- Cross frame in a drone's fuselage; holds the front end of a fuel tank and of an equipment tray. Heights are from the skid's underside.
- Shell inside: 376 mm wide at height 140, from 8 to 258 high, bonded to the frame below and above the side beams, which stand between the two.
- Tank end: 292 x 140 mm, corners 30 mm, centred at height 118. Full tank: about 20 kg, half on this frame, at 3 g.
- Tray: 196 mm wide, underside at 218.
- Two keel rails 16 mm wide, 108 mm off centre, tops at 19.
- Side beams: channels from 46 to 206 high, webs 178 to 179.5 mm off centre, 11 mm flanges inward. Each has a slot from 162 to 182.
- Cable ways of 28 mm at 133 off centre, 228 high; hose ways of 12 mm at 130, 22.
- Quantity: 12 yearly.

Nearly everything here is a cut-out in a flat plate, so the frame is laser-cut from one sheet. I choose 9 mm plywood: it is light, and its thick edge gives the shells a broad glue line without a flange.

The tank's end drops into a 293 x 141 mm opening with 30 mm corners, half a millimetre clear on each side. Below it the sill is still 28 mm deep over the rail notches. Half the tank at 3 g is 300 N. Even if the belly gave no support, a 293 mm span would bear 300 x 293 / 8 = 11 N m, or 9 MPa.

The tray sits in an open notch at the top, so it can be lowered in from above; 29 mm of wood remain between it and the tank. At the sides the frame gives way to the beams, except for two 20 mm tabs that enter their slots and set the frame's place.

The part in build123d (millimetres):

```python
"""Front tank frame."""

import math
from bisect import bisect
from collections import namedtuple
from functools import cache
from itertools import accumulate
from build123d import *

SIDES = {1: "Left", -1: "Right"}
THRUST_Z = 140  # thrust line, and the parting of fuselage and cowl
BOND = 0.15  # glue line
CUT = Mode.SUBTRACT
SKID_T = 6
BELLY = SKID_T + BOND
COWL_END, BOOM_END = 336, 2660
FUSELAGE = ((COWL_END, 190, BELLY, 258, 6, 7), (480, 190, BELLY, 264, 4.6, 7), (620, 190, BELLY, 276, 3.8, 7),
            (780, 190, BELLY, 292, 4, 7), (920, 190, BELLY, 297, 4, 7), (1100, 190, BELLY, 297, 4, 7),
            (1340, 180, BELLY, 292, 3.8, 7), (1520, 156, 22, 286, 3.4, 5), (1750, 118, 60, 276, 3, 3.2),
            (2000, 84, 86, 258, 2.6, 2.6), (2300, 56, 98, 232, 2.3, 2.3), (BOOM_END, 40, 102, 192, 2.2, 2.2))
SHELL, LEAN = 1.85, 0.055  # wall of the two formed shells, and their draft
PLY = 9
TANK_FRAMES_Y = (400, 766)
FRAMES_Y = (1125, 1500, 1900, 2300)
DUCT_X, DUCT_Z, DUCT_D = 133, 228, 28  # cable ways along both walls
HOSE_X = 130
HOSE_Z = 22
HOSE_WAY = 12
RAIL_X, RAIL_W, RAIL_H, RAIL_Z = 108, 16, 10, 9.05
BEAM_X, BEAM_T, BEAM_LIP = 178, 1.5, 11  # the web's inner face, its thickness and inner bend radius, the flanges' width
BEAM_Z = (46, 206)
TAB_Z = (162, 182)
Tank = namedtuple("Tank", "y frames w z corner end_corner neck_y neck_top")
TANKS = (Tank((382, 793), TANK_FRAMES_Y, 336, (26, 210), 45, 30, 460, 250), Tank((1122, 1512), FRAMES_Y[:2], 270, (27, 117), 35, 20, 1462, 150))
TANK_STEP = 22
FRONT_TRAY_Z = 218
FRONT_TRAY_W = 196


def frame(origin, z=(0, 0, 1), x=None):
    """A place from its origin and axes."""
    return Location(Plane(Vector(origin), x_dir=x, z_dir=z))


def station(y):
    """The place of a flat piece across the fuselage: its x is the aircraft's, its y is up and its z points forward."""
    return frame((0, y, 0), (0, -1, 0), (1, 0, 0))


def curve(points):
    return Edge.make_spline(points, parameters=list(range(len(points))))


def between(rows, steps, s):
    """The row at s on curves that pass through the given rows without overshooting them."""
    rates = [[(v - u) / h for u, v in zip(a, b)] for a, b, h in zip(rows, rows[1:], steps)]
    slopes = [rates[0], *([2 * p * q / (p + q) if p * q > 0 else 0 for p, q in zip(a, b)] for a, b in zip(rates, rates[1:])), rates[-1]]
    k = 0
    while k < len(steps) - 1 and s > steps[k]:
        s, k = s - steps[k], k + 1
    t, h = s / steps[k], steps[k]
    return tuple((1 + 2 * t) * (1 - t) ** 2 * a + t * (1 - t) ** 2 * h * p + t * t * (3 - 2 * t) * b + t * t * (t - 1) * h * q
                 for a, b, p, q in zip(rows[k], rows[k + 1], slopes[k], slopes[k + 1]))


def row_at(rows, y):
    return between(rows, [b[0] - a[0] for a, b in zip(rows, rows[1:])], y - rows[0][0])


def quarter(w, h, n, wall, lean, count):
    """Points at even steps from (w, 0) to (0, h) on a superellipse of fullness n, moved in by wall."""
    turns = [math.pi / 2 * (1 - math.cos(math.pi * k / 240)) / 2 for k in range(240)]
    fine = [((w - lean * z) * math.cos(t) ** (2 / n), z) for t in turns for z in [h * math.sin(t) ** (2 / n)]] + [(0, h)]
    run = [0, *accumulate(math.dist(a, b) for a, b in zip(fine, fine[1:]))]
    points = [(w - wall, 0)]
    for k in range(1, count):
        i = bisect(run, s := run[-1] * k / count) - 1
        (x0, z0), (x1, z1), step = fine[i], fine[i + 1], run[i + 1] - run[i]
        f = (s - run[i]) / step
        points.append((x0 + (x1 - x0) * f - wall * (z1 - z0) / step, z0 + (z1 - z0) * f + wall * (x1 - x0) / step))
    return points + [(0, h - wall)]


def arch(row, up, wall=0.0, lean=0.0, mid=THRUST_Z, count=14):
    """The upper (up = 1) or lower half of a row's outline, from +x to -x."""
    y, w, z0, z1, n_top, n_low = row
    half = quarter(w, z1 - mid if up > 0 else mid - z0, n_top if up > 0 else n_low, wall, lean, count)
    return curve([Vector(x, y, mid + up * z) for x, z in half + [(-x, z) for x, z in half[-2::-1]]])


def frame_face(y, t, inset=0.0):
    """The outline of a frame that fits the shells from y to y + t."""
    rows = row_at(FUSELAGE, y), row_at(FUSELAGE, y + t)
    row = (0, *(pick(r[k] for r in rows) for k, pick in enumerate((min, max, min, min, min), 1)))
    return station(0).inverse() * Face(Wire([arch(row, up, SHELL + BOND + inset, LEAN) for up in (1, -1)]))


def patch(x, y):
    """A rectangle from its two limits along each axis."""
    return Pos(sum(x) / 2, sum(y) / 2) * Face.make_rect(abs(x[1] - x[0]), abs(y[1] - y[0]))


def rounded(corners, radius):
    face = Face(Wire.make_polygon(corners))
    return face.fillet_2d(radius, face.vertices())


def rail_notches():
    return [Pos(s * RAIL_X, RAIL_Z + RAIL_H + BOND - 15) * Face.make_rect(RAIL_W + 2 * BOND, 30) for s in SIDES]


def beam_room(tabs=True):
    """What a frame gives up to the side beams; its tabs stand in their webs."""
    (z0, z1), web = (BEAM_Z[0] - BOND, BEAM_Z[1] + BOND), BEAM_X - BOND
    lip, deep = BEAM_X + BEAM_T - BEAM_LIP - BOND, 2 * (BEAM_T + BOND)
    with BuildSketch() as room:
        for s in SIDES:
            add([patch((s * web, s * 200), (z0, z1)), patch((s * lip, s * 200), (z0, z0 + deep)), patch((s * lip, s * 200), (z1 - deep, z1))])
        if tabs:
            add(patch((-BEAM_X - BEAM_T, BEAM_X + BEAM_T), TAB_Z), mode=CUT)
    return room.sketch


DUCTS = [(s * DUCT_X, DUCT_Z) for s in SIDES]
HOSE_WAYS = [(s * HOSE_X, HOSE_Z) for s in SIDES]


def tank_seat(tank):
    """The opening in a frame for a tank's stepped end."""
    w, h = tank.w / 2 - TANK_STEP + 0.5, (tank.z[1] - tank.z[0]) / 2 - TANK_STEP + 0.5
    return Pos(0, sum(tank.z) / 2) * rounded([(-w, -h), (w, -h), (w, h), (-w, h)], tank.end_corner)


@cache
def make_tank_frame(k):
    """Carries one end of the front tank, and the front tray in its notch."""
    sides = beam_room()
    with BuildPart() as former:
        with BuildSketch():
            add(frame_face(TANK_FRAMES_Y[k], PLY))
            add(tank_seat(TANKS[0]), mode=CUT)
            with Locations(*HOSE_WAYS):
                Circle(HOSE_WAY / 2, mode=CUT)
            with Locations((0, FRONT_TRAY_Z + 50)):
                Rectangle(FRONT_TRAY_W + 2 * BOND, 100, mode=CUT)
            with Locations(*DUCTS):
                Circle(DUCT_D / 2, mode=CUT)
            add(rail_notches(), mode=CUT)
            add(sides, mode=CUT)
        extrude(amount=PLY)
    return former.part


result = make_tank_frame(0)
```
